In a soft gripper, four of these stand side by side at 31 mm pitch, carry one rubber finger each and pass air along the row. Rows of other lengths use the same part. Yearly need: 12,000.

Datum: top edge of the finger-side face, mid-length.

- Above: a plate, held by M4 T-nuts for groove size 5, sliding along the row 9 mm in from the face; 2,000 N per screw.
- Finger: an air eye with a 6.4 mm sealing bead, 22 mm down; a rubber heel 16 by 3 by 2 mm, 14.5 mm down. It hangs free below 37 mm and bends both ways.
- Finger's cap: two M3 screws at ±7.5 mm, 4 mm down, entering 4.5 mm. Feet at 12.2 to 15.3 mm from the middle reach in 6.8 mm; their hooks rise from 32 to 29 mm down, starting 3.7 mm in.
- Row ends: G1/8 fittings.
- Facing rows must close to 45 mm between finger-side faces.
- Air: -80 to 120 kPa.

Most of this shape runs straight along the row, so an extruded section in 6063-T6 gives the nut groove, the belly round the air bore and the 4 mm radius over which the finger bends. Each piece is sawn off, machined from three sides and anodised.

The belly is 20 mm deep, so facing rows close to 40 mm. The groove's lips are 2 mm thick: 2,000 N over two lips 11.5 mm long shears them at about 43 MPa.

Both ends of the 8.8 mm bore are tapped G1/8, so any block can end a row. Each port has a spot face 15 mm wide and 0.6 mm deep. At a seam two of them make a 1.2 mm seat that squeezes a 1.5 mm O-ring by 20 per cent, with the metal faces meeting.

Two 3.4 mm holes take tie rods through the whole row, and two 2 mm pins align each seam. A 3.2 mm branch feeds the finger. Notches in the ends leave a 3.5 mm lip for the cap's hooks.

The part in CadQuery (millimetres):

```python
"""Manifold block."""

import math
import cadquery as cq

PITCH = 31
HEEL_Z, HEEL_LONG, HEEL_WIDE, HEEL_OUT = -14.5, 16, 3, 2  # a bead on the root's pad side, which lies in a slot of the block
BLOCK_HEIGHT, BLOCK_DEPTH, BLOCK_NECK = 37, 20, 15
BELLY_FROM, BELLY_TO, BELLY_R = -12.5, -18, 4
BLOCK_EDGE_R = 0.4
PAD_RELIEF_R = 4  # the finger bends over this edge
NOTCH_DEEP, NOTCH_PLAY, LIP_R = 3.4, 0.3, 1.2  # in each end, for a foot of the cap
HEEL_PLAY = 0.4  # above the heel and at its ends
GROOVE_Y, GROOVE_MOUTH, GROOVE_WIDTH = 9, 5, 8.4  # for the T-slot nuts of groove size 5
GROOVE_LIP, GROOVE_SIDE, GROOVE_DEPTH = 2, 5.8, 7.3
PORT_Y, PORT_Z = 11.5, -22
PORT_THREAD = 9.73
PORT_BORE = 8.8
PORT_TAPPED = 12
SPOT_D, SPOT_DEEP = 15, 0.6  # the port's flat spot face; at a seam two of them make the O-ring's seat
TIES = [(9.5, -11), (15.5, -32.8)]  # y and z of the tie rods
TIE_BORE, TIE_SEAT = 5.8, 3.5  # for their long M3 nuts, 4.75 across flats; a standard M3 nut, 5.5 across flats, does not go in
PINS = [(3, -9), (10.6, -34.4)]  # y and z of the locating pins
PIN_D = 2
PIN_HOLE_DEEP = 4.5
PIN_HOLES = {1: PIN_D, -1: 2.05}  # the pin sits in the +x end, and slips into the next block
BRANCH_D = 3.2
M3 = 3
M3_CLEAR = 3.4
LEAD_IN = 0.3
REAM_STOCK, REAM_SHORT, DRILL_POINT = 0.2, 0.6, 140
FOOT_DEPTH = 6.8
FOOT_TOP = -29
HOOK_Y, HOOK_Z, HOOK_PLAY, HOOK_R = 3.7, -32, 0.2, 0.4  # each foot hooks behind a lip of the block
CAP_SCREW_X, TAB_SCREW_Z = 7.5, -4


def tan(degrees):
    return math.tan(math.radians(degrees))


def symmetric(half):
    """Corners on +x, followed by their mirror images."""
    return [*half, *[(-u, v) for u, v in reversed(half)]]


CAP_SCREWS_AT = (-CAP_SCREW_X, CAP_SCREW_X)


def block_corners():
    """The extruded section, in (y, z): nut groove on top, belly round the air bore."""
    mouth, wide = GROOVE_MOUTH / 2, GROOVE_WIDTH / 2
    groove = [(mouth, 0), (mouth, -GROOVE_LIP), (wide, -GROOVE_LIP), (wide, -GROOVE_SIDE), (mouth, -GROOVE_DEPTH)]
    return [
        (0, 0), (0, -BLOCK_HEIGHT),
        (BLOCK_DEPTH, -BLOCK_HEIGHT), (BLOCK_DEPTH, BELLY_TO), (BLOCK_NECK, BELLY_FROM), (BLOCK_NECK, 0),
        *[(GROOVE_Y + u, v) for u, v in symmetric(groove)],
    ]


LIP_Y, LIP_Z, NOTCH_Y = HOOK_Y - HOOK_PLAY, HOOK_Z + NOTCH_PLAY, FOOT_DEPTH + NOTCH_PLAY
NOTCH_R = (NOTCH_Y - LIP_Y) / 2
NOTCH_Z = FOOT_TOP + NOTCH_PLAY - NOTCH_R  # centre of its round end


def foot_notch(end):
    """The room for a foot of the cap, under and behind the lip that it hooks on."""
    return (
        cq.Workplane("YZ", origin=(end * PITCH / 2, 0, 0))
        .moveTo(LIP_Y, NOTCH_Z)
        .lineTo(LIP_Y, LIP_Z + HOOK_R)
        .tangentArcPoint((LIP_Y - HOOK_R, LIP_Z), relative=False)
        .lineTo(LIP_R, LIP_Z)
        .tangentArcPoint((0, LIP_Z + LIP_R), relative=False)
        .lineTo(0, FOOT_TOP)
        .lineTo(-1, FOOT_TOP)
        .lineTo(-1, -BLOCK_HEIGHT - 1)
        .lineTo(NOTCH_Y, -BLOCK_HEIGHT - 1)
        .lineTo(NOTCH_Y, NOTCH_Z)
        .threePointArc((LIP_Y + NOTCH_R, NOTCH_Z + NOTCH_R), (LIP_Y, NOTCH_Z))
        .close()
        .extrude(-end * NOTCH_DEEP)
    )


def blind_hole(plane, d, deep, lead=0, point=0):
    """A hole from a plane along its z: flat at the bottom or with a drill's point, with a lead-in."""
    mouth = [(d / 2 + lead, 0), (d / 2, lead)] if lead else [(d / 2, 0)]
    tip = deep + (d / 2 / tan(point / 2) if point else 0)
    return (
        cq.Workplane(cq.Plane(plane.origin, plane.xDir, plane.yDir * -1))
        .polyline([(0, 0), *mouth, (d / 2, deep), (0, tip)])
        .close()
        .revolve(360, (0, 0, 0), (0, 1, 0))
    )


part = (
    cq.Workplane("YZ")
    .polyline(block_corners())
    .close()
    .extrude(PITCH / 2, both=True)
)
# Nut groove and top edges, then the belly, then the round edge behind the pad
part = part.edges("|X").filter(lambda e: e.Center().z > -GROOVE_DEPTH - 1).fillet(BLOCK_EDGE_R)
part = (
    part.edges("|X")
    .filter(lambda e: e.Center().z < -GROOVE_DEPTH - 1 and e.Center().y > BLOCK_DEPTH / 2)
    .fillet(BELLY_R)
)
part = part.edges("|X and <Y and <Z").fillet(PAD_RELIEF_R)

# Air bore from end to end
part = part.cut(cq.Workplane("YZ").center(PORT_Y, PORT_Z).circle(PORT_BORE / 2).extrude(PITCH / 2, both=True))

# Both ends: air port with its spot face, holes for the tie rods, pin holes, notch for the cap's foot
for end in (1, -1):

    def into(y, z, deep=0):
        return cq.Plane((end * (PITCH / 2 - deep), y, z), (0, 1, 0), (-end, 0, 0))

    part = part.cut(blind_hole(into(PORT_Y, PORT_Z), PORT_THREAD, PORT_TAPPED))
    part = part.cut(blind_hole(into(PORT_Y, PORT_Z), SPOT_D, SPOT_DEEP))
    for tie in TIES:
        part = part.cut(blind_hole(into(*tie), TIE_BORE, TIE_SEAT))
        part = part.cut(blind_hole(into(*tie, TIE_SEAT), M3_CLEAR, PITCH / 2 - TIE_SEAT, LEAD_IN))
    for pin in PINS:
        part = part.cut(blind_hole(into(*pin), PIN_HOLES[end], PIN_HOLE_DEEP, LEAD_IN))
        part = part.cut(blind_hole(into(*pin), PIN_D - REAM_STOCK, PIN_HOLE_DEEP + REAM_SHORT, point=DRILL_POINT))
    part = part.cut(foot_notch(end))

# Branch to the finger, and the slot for its heel
part = part.cut(blind_hole(cq.Plane((0, 0, PORT_Z), (1, 0, 0), (0, 1, 0)), BRANCH_D, PORT_Y, LEAD_IN))
part = part.cut(
    cq.Workplane("XZ")
    .center(0, HEEL_Z + HEEL_PLAY / 2)
    .slot2D(HEEL_LONG + 2 * HEEL_PLAY, HEEL_WIDE + HEEL_PLAY)
    .extrude(-HEEL_OUT)
)
# M3 for the cap's tab
part = part.cut(
    cq.Workplane("XZ")
    .pushPoints([(x, TAB_SCREW_Z) for x in CAP_SCREWS_AT])
    .circle(M3 / 2)
    .extrude(-GROOVE_Y)
)

result = part
```
